Behind a drone's frame, a support must carry about 0.5 kg of electronics and the rear cover. 100 a year.

Datum: frame's underside, on the rear cross member's axis; y rearward, z up.

- Cross member: M5 threads from below at (±70, 0).
- The legs' sockets hang under the frame outside x = ±101, and reach back to y = 19.
- Side beams end at y = 18, each with an M4 thread in its end at x = ±162, z = 30.
- Modules stand on top, on M3 screws: (±41, 132), (−120, 128), (−64, 128), (64, 128), (120, 128), (±82, 57) and (±82, 83).
- The cover is bolted through at (±138, 108) and (±132, 150).
- Behind y = 25 the cover leaves ±165 mm of width; at the middle it leaves room to y = 200.
- The rotors turn at up to 38 revolutions a second and have two blades each, so they shake the frame at up to 77 Hz. The support's own frequency must lie well above that.
- Three leads come up from below, at (±100, 84) and (−112, 78). Cables pass over its edges.

A flat sheet held only at the cross member would be a springy cantilever 176 mm long. So the sides are bent up into deep brackets, and each ends in a tab screwed to a beam's end. The sides are 45 mm high near the beams, where bending is greatest, and fall to 18 mm at the rear. A lip 18 mm high stiffens the rear edge. I estimate the first frequency at over 100 Hz; that is to be tested. 100 Hz would be only 1.3 times the blades' 77 Hz, and the tray would magnify their shaking about 2.4 times, so the margin is not yet shown. The test must be done with modules and cover on, before a batch is made.

All this comes from one piece of 3 mm 5052, which bends without cracking at a 3 mm inside radius. At 100 a year, laser cutting and five bends need no special tool.

The floor lies under the frame, so modules stand level with the frame's underside. Their ten M3 holes are tapped in the sheet; the cover and frame holes are clear. Three windows between the fixing points save mass, and the outer two let the leads up from below.

The open edges are broken on the mill, because cables rest on them, and the tray is then anodised.

The part in build123d (millimetres):

```python
"""Avionics tray. Its sides are deep brackets, screwed to the beams' ends: it should ring at over 100 Hz, which is to be tested. The rotors' blades shake it at 77 at most.
Here y is 272 more than in the brief, and z is 3 more, as it starts at the tray's underside."""

from build123d import *

FRAME_Z = 520
BEAM_X = 175
BEAM_H = 60
BEAM_END = 290
CROSS_Y = 272
FLANGE_X = BEAM_X - 13
FRAME_BOTTOM = FRAME_Z - BEAM_H / 2
TRAY_BOLT_X = 70
REAR_WELLS = [(sx * x, y) for sx in (-1, 1) for x, y in ((138, 380), (132, 422))]
TRAY_T = 3
TRAY_END = 442
TUB_WALL = 1.5
TUB_GAP = 0.5
TUB_EAR = 5
SIGNAL_BOARD = (150, 50, 1.6)
SIGNAL_Y = 342
MODULES = {"Flight controller": (0, 404, 72, 48, 20), "Receiver": (-92, 400, 46, 40, 16), "RTK unit": (92, 400, 46, 44, 18)}
EAR = 5
CLEAR = {3: 3.4, 4: 4.5, 5: 5.5, 6: 6.6, 8: 9}
Y = Vector(0, 1, 0)
Z = Vector(0, 0, 1)
ADD = Mode.ADD
CUT = Mode.SUBTRACT
SIDES = (1, -1)


def profile(plane, points):
    with BuildSketch(plane) as sketch:
        Polygon(*[p[:2] for p in points], align=None)
        for p in points:
            if len(p) > 2 and p[2]:
                fillet(sketch.vertices().sort_by_distance((*p[:2], 0))[0], p[2])
    return sketch.sketch


def rectangle(u0, u1, v0, v1, r=0):
    return [(u0, v0, r), (u1, v0, r), (u1, v1, r), (u0, v1, r)]


def both_sides(half):
    """An outline from its half at +u."""
    return half + [(-p[0], *p[1:]) for p in half[::-1] if p[0]]


def along_z(points, z0, z1, mode=ADD, at=Plane.XY):
    extrude(profile(at.offset(z0), points), z1 - z0, dir=at.z_dir, mode=mode)


def along_x(points, x0, x1, mode=ADD, at=Plane.XY):
    along_z(points, x0, x1, mode, Plane(at.origin, x_dir=at.y_dir, z_dir=at.x_dir))


def along_y(points, y0, y1, mode=ADD):
    along_z(points, -y1, -y0, mode, Plane.XZ)


def block(x0, x1, y0, y1, z0, z1, r=0, mode=ADD):
    along_z(rectangle(x0, x1, y0, y1, r), z0, z1, mode)


def boss(points, way, d, length, mode=ADD):
    with Locations(*[Plane(p, z_dir=way) for p in points]):
        Cylinder(d / 2, length, align=(Align.CENTER, Align.CENTER, Align.MIN), mode=mode)


def drill(points, way, d, depth):
    boss(points, way, d, depth, CUT)


def level(points, z):
    return [(*p[:2], z) for p in points]


def other_hand(piece, about=Plane.YZ):
    with BuildPart() as part:
        mirror(piece, about)
    return part.part


def tub_ears(size, y):
    return [(sx * (size[0] / 2 + TUB_GAP + TUB_WALL + TUB_EAR), y + sy * (size[1] / 2 - 12)) for sx in SIDES for sy in SIDES]


TRAY_BEND, TRAY_LIP, TRAY_LIP_X, TRAY_X = 3, 18, 124, 150
TRAY_FLAT_X, TRAY_SIDE_Y = TRAY_X - TRAY_BEND, (BEAM_END + TRAY_T + TRAY_BEND, 428)
TRAY_OUTLINE = [(90, 259, 4), (90, TRAY_SIDE_Y[0], 6), (TRAY_FLAT_X, TRAY_SIDE_Y[0]), (TRAY_FLAT_X, TRAY_SIDE_Y[1]), (140, TRAY_SIDE_Y[1]), (140, TRAY_END - 6, 4), (TRAY_LIP_X, TRAY_END - 6), (TRAY_LIP_X, TRAY_END)]
TRAY_WINDOWS = [(-64, 64, 324, 360), (-132, -94, 312, 364), (94, 132, 312, 364)]
TRAY_SIDE_H, TAB_Z, TAB_END = 45, (21, 45), 167  # from the tray's underside
TAB_BOLT = (FLANGE_X, FRAME_Z - FRAME_BOTTOM + TRAY_T)


def tray_holes():
    """Clearance holes by size, and the tapped M3 holes."""
    clear = [(s * TRAY_BOLT_X, CROSS_Y, CLEAR[5]) for s in SIDES] + [(x, y, CLEAR[4]) for x, y in REAR_WELLS]
    tapped = [(x + s * (length / 2 + EAR), y) for x, y, length, _, _ in MODULES.values() for s in SIDES] + tub_ears(SIGNAL_BOARD, SIGNAL_Y)
    return clear, tapped


t, r, (y0, y1) = TRAY_T, TRAY_BEND, TRAY_SIDE_Y
clear, tapped = tray_holes()
with BuildPart() as side:
    along_y([(TRAY_FLAT_X - 1, 0), (TRAY_X + t, 0, r + t), (TRAY_X + t, TRAY_SIDE_H), (TRAY_X, TRAY_SIDE_H), (TRAY_X, t, r), (TRAY_FLAT_X - 1, t)], y0, y1)
    along_x([(y0 + 24, TRAY_SIDE_H), (y1, TRAY_LIP), (y1, TRAY_SIDE_H)], TRAY_X, TRAY_X + t, CUT)
    along_z([(TRAY_X, y0 + 1), (TRAY_X, BEAM_END, r + t), (TAB_END, BEAM_END), (TAB_END, BEAM_END + t), (TRAY_X + t, BEAM_END + t, r), (TRAY_X + t, y0 + 1)], *TAB_Z)
    drill([(TAB_BOLT[0], BEAM_END, TAB_BOLT[1])], Y, CLEAR[4], t)
with BuildPart() as part:
    along_z(both_sides(TRAY_OUTLINE), 0, t)
    add([side.part, other_hand(side.part)])
    along_x([(TRAY_END - 1, 0), (TRAY_END + r + t, 0, r + t), (TRAY_END + r + t, TRAY_LIP), (TRAY_END + r, TRAY_LIP), (TRAY_END + r, t, r), (TRAY_END - 1, t)], -TRAY_LIP_X, TRAY_LIP_X)
    for window in TRAY_WINDOWS:
        block(*window, 0, t, 6, CUT)
    for x, y, d in clear:
        drill([(x, y, 0)], Z, d, t)
    drill(level(tapped, 0), Z, 3, t)

result = part.part
```
